- Holds two bored gear plates parallel and 31 mm apart, so that 30 mm wide gears run between them.
- Each plate has a round seat for it, 12 mm across and 4.5 deep.
- An M8 screw runs along the axis through one plate and into a thread in the other. It clamps with about 18 kN.
- The nearest gear's tips pass 9.3 mm from the axis.
- Twelve to a product, 3,600 a year.
- Surroundings: a closed, greasy gear space.

Two things are asked of this part: an exact length, and a common axis for the seats in both plates.

The body is 31 long between its shoulders. A spigot of 11.97 at each end enters the 12 mm seat. It is 4 long in a seat of 4.5, so the shoulders bear and never the spigot's end.

The body is 16 across, which leaves 1.3 to the passing gear. The shoulder is the most heavily loaded place: π/4 x (16² - 12²) = 88 mm², and 18 kN on it gives 205 MPa. That is a fair load for C45 against a structural steel plate; a post of 14 would see 440 MPa and dent the plate.

An 8.4 mm hole lets the screw through. At 3,600 a year it is a bar job on a lathe: turned, drilled and parted, with the second spigot cut to set the length. Both spigots have a 0.5 chamfer to find their seats.

The part in build123d (millimetres):

```python
"""Post."""

from build123d import *

AXLE_FIT = 0.03
FACE = 30
GEAR_FLOAT = 0.5
POST_D = 16
POST_BORE = 8.4
POST_SPIGOT_D = 12
POST_SPIGOT_L = 4
FRAME_GAP = FACE + 2 * GEAR_FLOAT
LEAD_IN = 0.5


def disc(d, z0, z1, mode=Mode.ADD):
    with Locations((0, 0, (z0 + z1) / 2)):
        Cylinder(d / 2, abs(z1 - z0), mode=mode)


def rims(part, *circles):
    """The round edges about the z axis with these diameters and heights."""
    return [e for e in part.edges().filter_by(GeomType.CIRCLE) for d, z in circles
            if abs(2 * e.radius - d) < 1e-3 and (e.arc_center - Vector(0, 0, z)).length < 1e-3]


spigot = POST_SPIGOT_D - AXLE_FIT
with BuildPart() as post:
    disc(POST_D, 0, FRAME_GAP)
    disc(spigot, -POST_SPIGOT_L, FRAME_GAP + POST_SPIGOT_L)
    chamfer(rims(post, (spigot, -POST_SPIGOT_L), (spigot, FRAME_GAP + POST_SPIGOT_L)), LEAD_IN)
    Hole(POST_BORE / 2)

result = post.part
```
